Two rotary ball nuts on one 20 mm quill lift and turn a robot's tool, and their bearings must sit in one line. Each bearing has an outer ring of 56 mm that enters the housing by 15 mm, and a 72 mm flange with six M4 holes on a 64 mm circle; the lower flange rests on the arm, and long screws from above go through everything into it. The lower nut stands 23 mm above its flange's face, the upper nut hangs 26 mm below its own, and they turn separately, so they must not touch. With both arm joints at top speed the tool is pulled sideways with 560 N, 305 mm under the lower flange's face; 600 robots are built a year.

Alignment is the whole job, so this is one tube whose 56 mm bore is cut right through in a single chucking; two separate seats would each add their own error. 6061-T6 turns cleanly and is anodised afterwards.

The nuts take up 23 + 26 = 49 mm between the flanges. A length of 51 mm leaves 2 mm between them. The outside is 72 mm, flush with the flanges, which gives an 8 mm wall with room for six 4.5 mm holes on the 64 mm circle. The screws clamp both rings and the housing together, so the housing needs no threads.

The side pull bends it with 560 N × 0.305 m = 171 N m. On a 72/56 mm tube that is under 10 MPa even with the holes, so the wall is set by the screws and not by strength. A 0.5 mm lead-in at each end helps the rings in.

The model, in OpenSCAD:

```openscad
// Nut housing. One bore holds the outer rings of both ball nuts in line.

$fn = 180;

CLEAR_M4 = 4.5;
LEAD_IN = 0.5;

NUT_RING_D = 56;
NUT_FLANGE_D = 72;
NUT_FLANGE_HOLES_D = 64;
HOUSING_L = 51;

bore = NUT_RING_D / 2;
rim = NUT_FLANGE_D / 2;
eps = 0.01;

module bolt_circle(diameter, count, start = 0) {
    for (k = [0 : count - 1])
        rotate([0, 0, start + 360 * k / count])
            translate([diameter / 2, 0, 0])
                children();
}

difference() {
    rotate_extrude()
        polygon([
            [bore, LEAD_IN],
            [bore + LEAD_IN, 0],
            [rim, 0],
            [rim, HOUSING_L],
            [bore + LEAD_IN, HOUSING_L],
            [bore, HOUSING_L - LEAD_IN]
        ]);

    bolt_circle(NUT_FLANGE_HOLES_D, 6, 30)
        translate([0, 0, -eps])
            cylinder(h = HOUSING_L + 2 * eps, d = CLEAR_M4);
}
```
